This is the rear cover of a robot's elbow. It encloses the elbow motor and its cables, and carries the outlets for the gripper. Datum: the housing's rim plane; x to the rear, y up, z away from the housing.

- Rim: a full oval, x = ±150, y = −190 to 124, 16 mm wide, with a gasket of 0.8 mm when squeezed.
- M5 threads, 10 deep, at (135, 54), (81, 106), (−51, 114), (−122, 78), (−142, −4), (−138, −66), (−85, −164), (65, −174), (131, −98).
- Motor: its round end, Ø80, reaches z = 130 near (−17, −92); cables bend over it.
- Outlets: two air unions and a signal socket, each with an M16 × 1.5 thread 14 mm long, facing forward (−x). Hoses tug at them. Under the unions lies a plate of 66 × 42 × 1.5 mm, and another under the socket.
- Screws are driven along z from outside.
- Coolant splash. Volume: 400 a year.

A deep, closed shape with thick places for threads suits a sand casting at 400 a year; sheet would need many welds. A356 keeps the weight at the elbow down.

The cover is about 200 mm deep, which leaves room over the motor for its cables to bend. Walls are about 5 mm. The sloping end is flat, so five ribs run across it, 21 apart and 4 high. The core follows them from inside, which corrugates the end instead of thickening it and lets the metal freeze evenly.

Each screw clamps 12 mm of metal. It stands in a round-bottomed channel that opens outward, so a straight driver reaches it, and a boss carries the whole head where the skin slopes away.

The outlets sit on flat pads on the front, 40 mm from the rim, with 13 mm of metal for their threads, of which 12.5 mm reaches past the plates. The outlets' O-rings bear on the plates, so sealant goes under each plate to keep coolant out of the threads. The rim is faced and the cover painted. Screws are up to 152 mm apart, so the seal is tested first there.

The model, in CadQuery:

```python
"""Ribbed cover. z = 0 is its own rim, which the squeezed gasket holds 0.8 mm off the housing's rim plane, the brief's datum."""

import math
import cadquery as cq

STOCK = 3  # cast on every face that is machined
DRAFT = 1.2  # on walls that stand square to the parting

COLLAR_HOOP = (-150, STOCK, 150, STOCK, 124, -190, 2.8)
COVER_HOOPS = [(-150, -STOCK, 150, -STOCK, 124, -190, 2.8), (-146, 51, 110, 86, 118, -184, 2.75), (-141, 97, 68, 153, 110, -175, 2.6), (-134, 124, 29, 190, 99, -160, 2.45), (-122, 138, -14, 200, 82, -136, 2.3)]
COVER_WALL, RIM_WIDTH, COVER_GRIP = 5, 16, 12
COVER_SCREW_ANGLES = (20, 62, 104, 145, 180.3, 194, 240, 290, 335)
COVER_SCREW_HOLE = 5.5
COVER_RIBS = (5, 21, 13, 4)  # count, pitch, width, height
COVER_CROWN = [(-134, 120, 30, 188, 100, -161, 2.45), (-123, 132, -9, 197, 85, -139, 2.3)]  # the last two hoops inside, which keep the wall even round the ribbed end
COVER_SEAT = 11  # a boss under each screw's head, which stands out of the sloping rear
PORT_TILT = math.radians(2)
PORT_AT = [
    cq.Plane(
        origin=(-152, v, 40),
        xDir=(math.sin(PORT_TILT), 0, math.cos(PORT_TILT)),
        normal=(-math.cos(PORT_TILT), 0, math.sin(PORT_TILT)),
    )
    for v in (36, -38)
]  # air, signals
PORT_PLATE, AIR_PORTS, PORT_THREAD = (66, 42), [(-16, 0), (16, 0)], 16
PORT_DEPTH = 22


def hoop_point(hoop, angle, inset=0.0):
    """A point of a hoop: a full oval between its front and rear, widest at height 0."""
    u0, s0, u1, s1, top, bottom, fullness = hoop
    c, s = math.cos(math.radians(angle)), math.sin(math.radians(angle))
    half = math.hypot(u1 - u0, s1 - s0) / 2
    rise = abs(s) ** (2 / fullness)
    run = math.copysign(abs(c) ** (2 / fullness), c) * (half - inset - 2.5 * rise) / half
    return cq.Vector(
        (u0 + u1 + run * (u1 - u0)) / 2,
        rise * (top - inset if s > 0 else bottom + inset),
        (s0 + s1 + run * (s1 - s0)) / 2,
    )


COVER_POINTS = [tuple(round(v) for v in hoop_point(COLLAR_HOOP, a, RIM_WIDTH / 2).toTuple()[:2]) for a in COVER_SCREW_ANGLES]


def pad(at, width, length, height, corner, centre=0, draft=0):
    """A pad that rises from `at` with draft (a negative height goes down), with round corners."""
    outline = cq.Sketch().rect(width, length).vertices().fillet(corner)
    return cq.Workplane(at).center(centre, 0).placeSketch(outline).extrude(height, taper=draft)


def even(rows, count):
    """Rows at even steps, on curves that pass through the given ones and never overshoot them: a loft through uneven sections bulges."""
    steps = [math.dist(a, b) for a, b in zip(rows, rows[1:])]
    rates = [[(v - u) / h for u, v in zip(a, b)] for a, b, h in zip(rows, rows[1:], steps)]
    slopes = [rates[0], *([2 * p * q / (p + q) if p * q > 0 else 0 for p, q in zip(a, b)] for a, b in zip(rates, rates[1:])), rates[-1]]
    out = []
    for i in range(count):
        s, k = i * sum(steps) / (count - 1), 0
        while k < len(steps) - 1 and s > steps[k]:
            s, k = s - steps[k], k + 1
        t, h = s / steps[k], steps[k]
        out.append([
            (1 + 2 * t) * (1 - t) ** 2 * a + t * (1 - t) ** 2 * h * p + t * t * (3 - 2 * t) * b + t * t * (t - 1) * h * q
            for a, b, p, q in zip(rows[k], rows[k + 1], slopes[k], slopes[k + 1])
        ])
    return out


def hoop_wire(hoop, inset=0.0):
    halves = []
    for start in (0, 180):
        fine = [hoop_point(hoop, start + k / 2, inset) for k in range(361)]
        run = [0.0]
        for a, b in zip(fine, fine[1:]):
            run.append(run[-1] + (b - a).Length)
        spots = [(next(i for i, r in enumerate(run) if r > s) - 1, s) for s in (run[-1] * k / 14 for k in range(1, 14))]
        points = [fine[0], *(fine[i] + (fine[i + 1] - fine[i]) * ((s - run[i]) / (run[i + 1] - run[i])) for i, s in spots), fine[-1]]
        ways = [way.normalized() * (run[-1] / 14) for way in (fine[2] - fine[0], fine[-1] - fine[-3])]
        halves.append(cq.Edge.makeSpline(points, tangents=ways, parameters=[float(k) for k in range(15)], scale=False))
    return cq.Wire.assembleEdges(halves)


def hoop_body(hoops, inset=0.0):
    return cq.Workplane(obj=cq.Solid.makeLoft([hoop_wire(hoop, inset) for hoop in even(hoops, 14)]))


def shifted(hoop, along):
    u0, s0, u1, s1, *rest = hoop
    return u0, s0 + along, u1, s1 + along, *rest


def cover_facet(offset):
    """The flat end that carries the ribs, moved along its normal; x runs from its front to its rear."""
    u0, s0, u1, s1, top, bottom, _ = COVER_HOOPS[-1]
    normal = cq.Vector(s0 - s1, 0, u1 - u0).normalized()
    middle = cq.Vector((u0 + u1) / 2, (top + bottom) / 2, (s0 + s1) / 2)
    return cq.Plane(origin=middle + normal * offset, xDir=cq.Vector(u1 - u0, 0, s1 - s0), normal=normal)


def cover_ribs(under=0):
    """The ribs on that end, or the flutes that core them out, so far under their skin."""
    count, pitch, width, height = COVER_RIBS
    length, width = COVER_HOOPS[-1][4] - COVER_HOOPS[-1][5] - 2 * under, width - under
    ribs = cq.Workplane("XY")
    for k in range(count):
        step = k - count // 2
        ribs = ribs.add(pad(cover_facet(-1 - under), width + 3, length - 6 - 15 * step ** 2, height + 1, width / 2, pitch * step, draft=38))
    return ribs


def groove(point, angle, radius, start):
    """The way of one cover screw and its driver: a round-bottomed channel that opens outward."""
    out = hoop_point(COLLAR_HOOP, angle) - cq.Vector(*point, STOCK)
    at = cq.Plane(origin=(*point, start), xDir=out, normal=(0, 0, 1))
    return cq.Workplane(at).center(15, 0).slot2D(30 + 2 * radius, 2 * radius).extrude(190, taper=-DRAFT)


def cover_room():
    wall = COVER_WALL
    room = hoop_body([shifted(COVER_HOOPS[0], -2), COVER_HOOPS[1], shifted(COVER_HOOPS[2], -1), *COVER_CROWN], wall)
    room = room.union(cover_ribs(wall))
    for point, angle in zip(COVER_POINTS, COVER_SCREW_ANGLES):
        room = room.cut(groove(point, angle, 5.5 + wall, -10))
    for at in PORT_AT:
        room = room.cut(pad(at, PORT_PLATE[0] + 30, PORT_PLATE[1] + 6, -13, 4, -8))
    return room


def cover_outside():
    body = hoop_body(COVER_HOOPS).union(cover_ribs())
    for at in PORT_AT:
        body = body.union(pad(at, PORT_PLATE[0] + 16, PORT_PLATE[1] + 6, -18, 4, -5))
    body = body.union(cq.Workplane("XY").pushPoints(COVER_POINTS).circle(COVER_SEAT / 2).extrude(COVER_GRIP + 1, taper=2))
    for point, angle in zip(COVER_POINTS, COVER_SCREW_ANGLES):
        body = body.cut(groove(point, angle, 5.5, COVER_GRIP))
    return body


part = cover_outside().cut(cover_room())

# the rim
part = part.cut(cq.Workplane("XY", origin=(0, 0, -20)).rect(500, 500).extrude(20))

# screw holes and ports
part = part.cut(cq.Workplane("XY", origin=(0, 0, -1)).pushPoints(COVER_POINTS).circle(COVER_SCREW_HOLE / 2).extrude(COVER_GRIP + 2))
for at, points in zip(PORT_AT, (AIR_PORTS, [(0, 0)])):
    part = part.cut(cq.Workplane(at).workplane(offset=1).pushPoints(points).circle(PORT_THREAD / 2).extrude(-PORT_DEPTH - 2))

result = part
```
